When a vacuum interrupter opens, its arc throws off metal vapour and droplets, and the thin bellows must not be hit. Design the guard. It rides on the moving stem, 22 across, against the rear face of a collar of 30 diameter; that face is the datum. The bellows, 40 outside and 36 long when closed, is brazed to the guard's other side and runs rearward. The vapour arrives from the front, through a 36 hole round the stem, 11 ahead of the datum. Around it all is a ceramic tube of 58 bore. With the contacts open, stem and guard stand 9 further back, and an end cap's rim then begins 17 behind the datum face. The joints are furnace brazed under high vacuum. 900 a year.

A shallow cup, open to the rear, puts a wall in front of the bellows and a skirt round its first folds. It is spun from 1 mm stainless 316L, which stands the furnace and suits the bellows' braze. Spinning needs only a simple former at 900 a year.

Outside it is 48 across. Vapour that comes through the 36 hole and clears this edge is travelling outward, so it meets the ceramic and not the 40 bellows. The ceramic stays 5 away, and inside there is 3 round the bellows.

The cup is 14 deep. With the contacts open its rim ends 3 short of the end cap's.

The floor's 22.1 hole fits the stem with a brazing gap, and the floor lies flat between collar and bellows. The corner has a 2 inside radius, which spinning needs.

The part in build123d (millimetres):

```python
"""Bellows shield."""

from build123d import *

BRAZE_GAP = 0.1
BOTTLE_STEM = 22
CUP_T = 1
CUP_R = 2
BELLOWS_SHIELD = (46, 14, BOTTLE_STEM + BRAZE_GAP)


def turned(corners, mode=Mode.ADD):
    """A half section of corners (diameter, z) or (diameter, z, radius), revolved about Z."""
    with BuildSketch(Plane.XZ) as section:
        Polygon(*[(c[0] / 2, c[1]) for c in corners], align=None)
        for d, z, radius in (c for c in corners if len(c) > 2):
            fillet(section.vertices().sort_by_distance((d / 2, z, 0))[0], radius)
    revolve(section.sketch, Axis.Z, mode=mode)


def cup(bore, high, hole, flange=0):
    """Spun sheet, with its floor on z = 0."""
    outside = bore + 2 * CUP_T
    rim = [(outside, high - CUP_T, CUP_R), (flange, high - CUP_T), (flange, high), (bore, high, CUP_R + CUP_T)] if flange else [(outside, high), (bore, high)]
    with BuildPart() as part:
        turned([(hole, 0), (outside, 0, CUP_R + CUP_T), *rim, (bore, CUP_T, CUP_R), (hole, CUP_T)])
    return part.part


result = cup(*BELLOWS_SHIELD)
```
